- One sheet of the toothed inner part of a servo motor's stator. The stack is 38 mm long and carries twelve coils.
- The coils arrive already wound and slide on radially from outside. Each has an opening 4.2 wide, and its inner end lies 18.33 from the axis.
- A separate steel ring then closes the stator. It has twelve seats, 4.04 wide, whose floors lie 25.9 from the axis.
- Inside turns a ten-pole rotor, 34.6 over its band. A 35 mm bearing must also pass through at assembly.
- All teeth must keep their places before the ring is on.
- Each tooth carries 0.23 mWb, at 250 Hz.
- 2,280,000 sheets a year for 30,000 motors.

Coils that come on from outside need slots open to the outside, yet the teeth must hold together. I join them at the bore, by bridges 3.1 long and 0.5 thick. Thicker bridges would short more of the magnets' flux from tooth to tooth.

The bore is 35.4, so the bearing passes with 0.2 a side and the rotor runs with 0.4. Teeth are 4 wide and parallel, to let the coils slide. That gives 0.23 mWb / (4 x 38 mm²) = 1.5 T, which this steel carries. Their ends reach 25.91, a light press of 0.01 into the ring's seats, because the bridges take whatever squeeze there is.

The sheet is 0.5 mm M400-50A, stamped from strip with bonding varnish. Sheet of 0.35 would lose less at 250 Hz but needs 109 strokes a motor instead of 76. The teeth have corner radii of 0.25 and 0.5 for the punch.

CAD program (CadQuery, mm):

```python
"""Stator lamination."""

from math import cos, hypot, radians, sin
import cadquery as cq

SLOTS = 12
SHEET_T = 0.5
HALF_PITCH = 180 / SLOTS
STATOR_BORE = 35.4
TOOTH_W, TIP_BACK, YOKE_FACE, BRIDGE_T, BRIDGE_L, PUNCH_R = 4, 18.3, 25.4, 0.5, 3.6, 0.25
TOOTH_SEAT = 0.5
STAR_FIT = 0.02


def turned(point, angle):
    x, y = point
    return x * cos(radians(angle)) - y * sin(radians(angle)), x * sin(radians(angle)) + y * cos(radians(angle))


def repeated(corners, count):
    """The corners of one sector, repeated round the axis."""
    return [turned(c, k * 360 / count) for k in range(count) for c in corners]


def beside_slot(corners):
    """Corners in the frame of the tooth before the slot that lies along +x."""
    return [turned(c, -HALF_PITCH) for c in corners]


def about_slot(corners):
    """Those corners, and their mirror images beyond the slot's middle."""
    return corners + [(x, -y) for x, y in reversed(corners)]


def bridge_corners():
    """Where a tooth's tip steps down to the bridge that joins it to the next."""
    half = BRIDGE_L / 2
    step = (TIP_BACK - half * sin(radians(HALF_PITCH))) / cos(radians(HALF_PITCH))
    return [(step, -half), (STATOR_BORE / 2 + BRIDGE_T, PUNCH_R - half)]


def star_corners():
    end = YOKE_FACE + TOOTH_SEAT + STAR_FIT / 2
    return repeated(about_slot(beside_slot([(end, TOOTH_W / 2), (TIP_BACK, TOOTH_W / 2)]) + bridge_corners()), SLOTS)


def from_axis(edge):
    return hypot(edge.Center().x, edge.Center().y)


tip_corner = hypot(TIP_BACK, TOOTH_W / 2)

result = (
    cq.Workplane("XY")
    .polyline(star_corners())
    .close()
    .circle(STATOR_BORE / 2)
    .extrude(SHEET_T)
    # roots of the teeth, behind the tips
    .edges("|Z")
    .filter(lambda e: abs(from_axis(e) - tip_corner) < 1e-3)
    .fillet(PUNCH_R)
    # outer ends of the teeth
    .edges("|Z")
    .filter(lambda e: from_axis(e) > YOKE_FACE)
    .fillet(2 * PUNCH_R)
)
```
